Please design the stator sheet for a three-phase drone motor. Eight identical sheets make a stack 2.8 mm high, so we need 4 million a year.

All radii are from the motor axis. The stack is glued on a tube of 3.26 mm radius. Twelve magnets turn round it, with their inner faces at 7.73 mm. At 16,000 rpm the field alternates at 1,600 Hz.

There are nine coils, one to a tooth, each of 15 turns of wire 0.32 mm over its enamel, in seven rows side by side along the tooth. The wire is wound in place, through the gaps between the teeth, over a 0.1 mm coat of fused epoxy. Peak torque is 15 mN m.

Eight sheets in 2.8 mm means 0.35 mm each, a standard gauge of electrical steel. Thinner sheet would lose less at 1,600 Hz but need more blanks; M270-35A is the compromise. A progressive die stamps it, and a phosphate coat insulates each sheet from the next.

The outside is 15 mm across, which leaves a 0.23 mm gap to the magnets. The 6.6 mm bore leaves 0.04 mm a side on the tube for glue.

Teeth are 1.5 mm wide. Each tooth's flux splits two ways in the yoke, so 0.95 mm there is more than the 0.75 it needs. Between yoke and shoes are 2.6 mm. Seven rows of wire take 2.24 mm and the epoxy 0.2, so the coil fits.

The shoes are 0.65 mm deep and spread the tooth's face toward the magnets. Gaps of 1.1 mm between them let the wire in. Corners have 0.2 mm radii.

The model, in CadQuery:

```python
"""Lamination."""

import math
import cadquery as cq

TEETH, STATOR_D, STATOR_BORE, YOKE_R, TOOTH_W, SHOE_R, SLOT_GAP = 9, 15, 6.6, 4.25, 1.5, 6.85, 1.1
LAMINATION_R = 0.2
SHEET_T = 0.35
TOOTH_ROOT_R = YOKE_R - 0.5  # the teeth start inside the yoke

# ring of tooth shoes, parted by the slot openings
shoes = (
    cq.Workplane("XY")
    .transformed(rotate=(0, 0, 180 / TEETH))
    .circle(STATOR_D / 2)
    .circle(SHOE_R)
    .extrude(SHEET_T)
    .polarArray(SHOE_R, 0, 360, TEETH)
    .rect(2, SLOT_GAP)
    .cutThruAll()
)

teeth = (
    cq.Workplane("XY")
    .polarArray(TOOTH_ROOT_R, 0, 360, TEETH)
    .box(SHOE_R + 0.2 - TOOTH_ROOT_R, TOOTH_W, SHEET_T, centered=(False, True, False))
)

sheet = (
    cq.Workplane("XY")
    .circle(YOKE_R)
    .circle(STATOR_BORE / 2)
    .extrude(SHEET_T)
    .union(teeth)
    .union(shoes)
    .edges("|Z")
    .filter(lambda e: math.hypot(e.Center().x, e.Center().y) > YOKE_R - 0.01)
    .fillet(LAMINATION_R)
)

result = sheet
```
